Each driven wheel of a small field robot slides onto a keyed axle. This piece keeps it from coming off. The robot has two such wheels; one robot is built a year.

From the outer end of the axle, on its axis:

- The axle is 12 mm thick and has an M5 thread, 13 mm deep, in its end.
- The wheel's hub is 28 mm across and ends flush with the axle. Its keyway reaches 7.8 mm from the axis.
- The tyre stands 16 mm further out than the hub. Nothing should project beyond it.
- Side load on the wheel: 150 N.
- Mud, water and plant juice. The wheel is taken off in the field now and then.

A thick washer under one M5 screw with thread lock is all this takes. With only 4 mm clamped, a dry screw could shake loose, so it gets fresh thread lock each time the wheel has been off. It must bear on the hub outside both bore and keyway, so it has to be wider than 2 × 7.8 = 15.6 mm. I make it 22 mm, which leaves a ring 3.2 mm wide beyond the keyway and stays inside the 28 mm hub.

It is turned from stainless 303, because paint or zinc would soon wear off under the screw head. At 4 mm thick it doesn't dish: 150 N is small for a steel disc that spans only a 12 mm bore. An M5 x 16 screw still gets 12 mm into the 13 mm thread.

Cap and button head together stand 6.8 mm out, well inside the tyre. The hole is 5.5 mm. The outer edge has a 1 mm chamfer, so that it doesn't catch on leaves or hands.

CAD program (CadQuery, mm):

```python
"""Wheel cap."""

import cadquery as cq

M5_HOLE = 5.5
CAP_D, CAP_T = 22, 4


result = (
    cq.Workplane("XY")
    .circle(CAP_D / 2)
    .extrude(CAP_T)
    .faces(">Z")
    .edges()
    .chamfer(1)
    .cut(cq.Workplane("XY").circle(M5_HOLE / 2).extrude(CAP_T))
)
```
